Job: carry the front axle beam of a 5 t platform, which rocks by ±1° as the floor changes.

Datum: the middle of the pin's length.
- Two fixed walls, 12 mm thick, have 60.3 mm holes. Their inner faces are at ±308 mm.
- Two bronze bushes in the beam, bored 60.3 mm, lie from 268 to 307 mm on either side.
- The beam lifts it with 59 kN in all, shared by the bushes.
- It must neither turn nor creep out. A retaining plate lies against the outer face of the front wall, with two 11 mm holes, 15 mm either side of the axis.
- The rear end may not stand out past its wall.
- It is pushed in from the front, through walls and bushes.
- Dusty hall, small slow movements, little greasing.
- Six a year.

Small rocking movements under load wear a soft pin, so the surface must be hard and smooth. Ground, hardened 60 mm shafting comes that way. It is sawn to 640 mm, flush with both walls, and needs no turning or grinding.

Strength is ample. Half the load, 29.5 kN, acts in the middle of a bush, about 27 mm from the middle of the wall: 0.80 kN m / 21,200 mm³ = 38 MPa. The bush sees 29,500 / (60 x 37.7) = 13 MPa. The diameter follows the bores.

One end has two M10 threads, 20 deep and 30 apart, for the retaining plate. Two screws stop it turning as well as sliding; one in the centre would only stop it sliding. They are drilled in the core, which the hardening leaves soft. The other end stays plain and leads the way in from the front.

CAD program (CadQuery, mm):

```python
"""Rocker pin."""

import cadquery as cq

PITCH = {3: 0.5, 4: 0.7, 5: 0.8, 6: 1, 8: 1.25, 10: 1.5, 12: 1.75, 16: 2, 24: 3}  # ISO 261 coarse

BAY_HALF = 308
BULKHEAD_T = 12
PIVOT_D = 60
KEEPER_PIN = [(-15, 0), (15, 0)]


def tap(body, m, depth, at):
    """A blind thread in the top face, drilled two pitches deeper."""
    drill = round((m - PITCH[m]) * 20) / 20
    top = body.faces(">Z").workplane(origin=(0, 0, 0))
    body = top.pushPoints(at).hole(drill, depth + 2 * PITCH[m])
    top = body.faces(">Z").workplane(origin=(0, 0, 0))
    return top.pushPoints(at).hole(m, depth)


half = BAY_HALF + BULKHEAD_T
pin = cq.Workplane("XY").circle(PIVOT_D / 2).extrude(half, both=True)

result = tap(pin, 10, 20, KEEPER_PIN)
```
